- Holds a stepper motor in line with the drive screw of a small slide; 2 a year, room temperature.
- Datum: the screw's axis and the outer face of the slide's aluminium end plate; z outward.
- End plate: M4 threads, 10 mm deep, at 26.5 mm left and right of the axis.
- Deck surface 23 mm below the axis.
- Motor: 42.3 mm square, M3 threads on a 31 mm square, 22 mm pilot 2 high, shaft 24 long; its face at z = 48. Rated 1.5 A, run at 0.7 A.
- On the axis between them: a lock collar, 14 mm across, to z = 8, and a coupling, 19 mm across, from z = 10 to 35. Set screws in both must be reached with everything in place.
- Load: motor torque up to 0.5 N m and the motor's 0.36 kg overhanging. The screw's thrust stays in the end plates.

With no thrust to carry, the mount only resists torque and the motor's weight, so printed PETG is enough. Heat allows it too: at 0.7 A of 1.5 A the motor makes about 22% of its rated heat, so a rise of 80 K at full current shrinks to about 17 K, and PETG softens only above 70 °C. The form is a trough 48 mm long: two 9 mm side walls, a 3 mm floor on the deck, and a 5 mm face for the motor. The top is open, so a hex key reaches the set screws of collar and coupling.

Two long M4 screws run through the side walls from the motor's end into the end plate. They put the walls in compression, which suits printed layers, and leave no flange to break off. With 55 mm screws, 7 mm enters the plate. Their 7 mm heads clear the motor's sides by nearly 2 mm.

The walls stand 44 mm apart inside, which leaves 12.5 mm at each side of the coupling. The motor's pilot fits a 22.3 mm hole that centres it in the mount within 0.15 mm. The 4.5 mm screw holes let the mount itself shift 0.25 mm on the end plate, so the two long screws are tightened last, once the coupling is clamped and a few turns by hand have let the motor find its line. I print the piece standing on its motor face, which comes out flat and needs no support.

CAD program (CadQuery, mm):

```python
"""Motor mount."""

import cadquery as cq

CLEAR = {3: 3.4, 4: 4.5, 5: 5.5, 6: 6.6}
SCREW_H = 23
MOUNT_BOLT_X = 26.5
MOUNT_L, MOUNT_T = 48, 5
NEMA = 42.3
NEMA_HOLES = 31
NEMA_PILOT = 22

PLATE_BOLTS = [(-MOUNT_BOLT_X, 0), (MOUNT_BOLT_X, 0)]

half, wall = MOUNT_BOLT_X + 4.5, 9

body = cq.Workplane("XY", origin=(0, -SCREW_H, 0)).box(
    2 * half, SCREW_H + 6, MOUNT_L, centered=(True, False, False)
)
pocket = cq.Workplane("XY", origin=(0, 3 - SCREW_H, 0)).box(
    2 * (half - wall), SCREW_H + 3, MOUNT_L - MOUNT_T, centered=(True, False, False)
)
motor_face = (
    cq.Workplane("XY", origin=(0, 0, MOUNT_L - MOUNT_T))
    .box(NEMA + 0.7, NEMA + 0.7, MOUNT_T, centered=(True, True, False))
    .edges("|Z")
    .fillet(3)
)
holes = (
    cq.Workplane("XY")
    .circle((NEMA_PILOT + 0.3) / 2)
    .rarray(NEMA_HOLES, NEMA_HOLES, 2, 2)
    .circle(CLEAR[3] / 2)
    .pushPoints(PLATE_BOLTS)
    .circle(CLEAR[4] / 2)
    .extrude(MOUNT_L)
)

result = body.cut(pocket).union(motor_face).cut(holes)
```
